A submersible pump of 1.9 kg stands in the last chamber of a router's slurry sump, and this pad holds it down without piercing the sump's floor, which is painted steel sheet 3 mm thick and must stay watertight. The pump's foot is 6 mm thick and has two 6.6 mm holes 130 mm apart for M6 screws; the chamber is 378 mm wide and 394 mm long, always under water, and 120 pads are needed a year.

Threads in a 3 mm floor would leak and hold poorly, so the pad brings its own. It is a piece of 40 x 8 mm flat bar in S235, which welds to the sump and is painted with it.

Two M6 threads go right through, 130 mm apart. An M6 x 12 screw passes the 6 mm foot and reaches 6 mm into the pad, so it ends 2 mm above the floor. The threads open into the gap under the pad, where no paint reaches, and water that got in would rust the floor there unseen. So the pad is welded tight all round, and the screws go in with thread sealant, fresh each time the pump is refitted. The chamber is drained before the screws come out, and the threads are dried before they go back, or the gap would fill through the open threads. The bar is sawn to 170 mm, which leaves 20 mm beyond each thread's axis for the weld. The pump only has to stand, not to be aligned, so the faces stay as rolled and nothing is milled.

CAD program (CadQuery, mm):

```python
"""Pump pad."""

import cadquery as cq

PUMP_SCREWS = 65
BEARER = (40, 8)
SCREW = 6  # tapped right through

# left as sawn, and welded tight all round; it keeps the pump's screws out of the sump's floor, and they go in with thread sealant
result = (
    cq.Workplane("XY")
    .box(2 * PUMP_SCREWS + BEARER[0], *BEARER, centered=(True, True, False))
    .faces(">Z")
    .workplane()
    .rarray(2 * PUMP_SCREWS, 1, 2, 1)
    .hole(SCREW)
)
```
